- Separates the live metal on top of a drone's battery from the leads that run over it, at up to 25.2 V.
- Datum: the pack's centre, x across, y along.
- The pack is 65 × 134 mm inside its sleeve, with upright corners rounded at about 8 mm and top edges at about 2 mm.
- Five balance leads, 1.2 mm thick, must come through at x = −10.9 mm and y = −46.6, −24.4, −2.2, 20 and 42.2. Three rise between the cells; two are soldered to strips just below. All leave toward +y.
- Main leads, 6.3 mm thick, run above along x = 0 and x = 7.2.
- Folded metal tabs grip over the part at both ends, with a gap of 0.6 mm. They stand up until the part is laid, and are then folded down over it. The front one covers x = ±8 as far as y = −51.7.
- 10,000 a year.

This is a flat sheet with holes, so I blank it from a roll of insulating card on a steel-rule die. At 0.5 mm it fits the 0.6 mm gap under the tabs. It is laid from above while they still stand up.

The outline is 61.7 × 130.3 mm with 6 mm corners. That stops it where the pack's top edges begin to round off, so the sleeve doesn't shrink over a sharp card edge.

Each balance lead gets its own opening of 8 × 10 mm, which leaves room for a soldered joint. The openings are set 1 mm toward +y from the leads' places, because the leads bend away on that side.

The rest stays whole, since the tabs and main leads press on it. The openings end 3.7 mm from the nearest main lead, and the first begins 1.1 mm behind the front tab. One long slot would be simpler to cut, but it would bare the strips between the leads.

The model, in OpenSCAD:

```openscad
// Top insulator. With openings where the balance leads reach the links, between the cells. The card is whole under the tabs and the main leads.

$fn = 96;

CELL_D = 21.7;
SERIES = 6;
PARALLEL = 3;
DIVIDER_T = 0.5;
INSULATOR_T = 0.5;
FILM_T = 0.3;
CELL_PITCH_X = CELL_D + 0.02;
CELL_PITCH_Y = CELL_D + DIVIDER_T;
CELL_XS = [for (k = [0 : PARALLEL - 1]) (k - (PARALLEL - 1) / 2) * CELL_PITCH_X];
CELL_YS = [for (k = [0 : SERIES - 1]) (k - (SERIES - 1) / 2) * CELL_PITCH_Y];
GAP_YS = [for (k = [0 : SERIES - 2]) (CELL_YS[k] + CELL_YS[k + 1]) / 2];
BALANCE_TAPS = [for (y = GAP_YS) [-CELL_PITCH_X / 2, y - 2.2]];
PACK_W = 2 * (CELL_XS[PARALLEL - 1] + CELL_D / 2 + FILM_T);
PACK_L = 2 * (CELL_YS[SERIES - 1] + CELL_D / 2 + DIVIDER_T + FILM_T);
PACK_CORNER = 8;
PACK_EDGE = 2;
openings = [for (tap = BALANCE_TAPS) [tap[0], tap[1] + 1, 8, 10]];

module rounded_rectangle(width, length, radius) {
    offset(r = radius)
        square([width - 2 * radius, length - 2 * radius], center = true);
}

module card() {
    linear_extrude(height = INSULATOR_T)
        difference() {
            rounded_rectangle(PACK_W - 2 * PACK_EDGE, PACK_L - 2 * PACK_EDGE, PACK_CORNER - PACK_EDGE);
            for (o = openings)
                translate([o[0], o[1]])
                    rounded_rectangle(o[2], o[3], 1.5);
        }
}

card();
```
